The breaker's signalling switch is turned by a small lever, which a long link pulls to and fro by about 60 degrees at each operation. We need the pin between lever and link: 1,000 a year, good for 10,000 operations, indoors.

All places count from the lever's face on the switch side. The lever is 8 mm thick and has a reamed 6 mm hole, 25 mm from its shaft. The link is 3 mm thick, lies from 8.3 to 11.3 mm and has an 8.15 mm hole. The switch's body stands 3 mm behind the datum face, so nothing should stick out there. On the link's side a partition is 27 mm from the datum. A bearing flange on it reaches to 13.5 mm from the datum, and the pin's axis swings past the flange's rim at 6.1 mm. Allow 100 N across the pin at the link. The link must come off for service, while the pin may stay in the lever.

Since the pin may stay in the lever, I press it in. A 6.03 mm spigot, 8 mm long, fills the reamed hole and ends flush on the switch's side, where there is no room for a head or a nut.

At the lever's other face the pin steps up to 7.94 mm. That shoulder stops it when it is pressed home and is also the journal, with 0.2 mm of play in the link's hole. A groove 11.6 mm from the datum takes a 6 mm E-clip, so the 3 mm link has 0.6 mm of side play and comes off with the clip. The pin ends at 14.4 mm, far from the partition. That is 0.9 mm past the flange's face, but with its radius of 4 mm the pin clears the rim by 2.1 mm.

The link pulls about 2 mm from the spigot's root: 100 N x 1.8 mm on a 6 mm section gives under 10 MPa. So free-cutting steel will do, turned from bar in one go and zinc plated.

The model, in FreeCAD:

```python
"""Auxiliary pin. The datum, the lever's face on the switch side, lies at x = -72; the link is toward +x."""

import FreeCAD as App
import Part
from FreeCAD import Vector

PLAY = 0.06
LATCH_T = 8
AUX_LEVER_X, AUX_LINK_X, AUX_LINK_T = -72, -63.7, 3


def turn(profile):
    """Revolves corners (radius, place along the axis) about the x axis."""
    points = [Vector(x, radius, 0) for radius, x in profile]
    face = Part.Face(Part.makePolygon(points + points[:1]))
    return face.revolve(Vector(0, 0, 0), Vector(1, 0, 0), 360)


def stepped(start, *steps, lead_in=0.5):
    """The profile of a shaft from steps (diameter, end), with both ends chamfered."""
    corners, at = [], start
    for diameter, end in steps:
        corners += [(diameter / 2, at), (diameter / 2, end)]
        at = end
    first, last = corners[0][0], corners[-1][0]
    return [(0, start), (first - lead_in, start), (first, start + lead_in), *corners[1:-1], (last, at - lead_in), (last - lead_in, at), (0, at)]


E_CLIPS = {6: (12, 0.7), 9: (18.5, 1.1), 12: (23, 1.3)}  # DIN 6799: outside, thickness
GROOVE_W = {size: thickness + 0.05 for size, (_, thickness) in E_CLIPS.items()}


def clipped_end(diameter, groove_at, clip):
    """The last steps of a pin that an E-clip keeps."""
    return (diameter - PLAY, groove_at), (clip, groove_at + GROOVE_W[clip]), (diameter - PLAY, groove_at + GROOVE_W[clip] + 2)


pin = turn(stepped(AUX_LEVER_X, (6.03, AUX_LEVER_X + LATCH_T), *clipped_end(8, AUX_LINK_X + AUX_LINK_T + 0.3, 6), lead_in=0.3))

result = pin
Part.show(result)
```
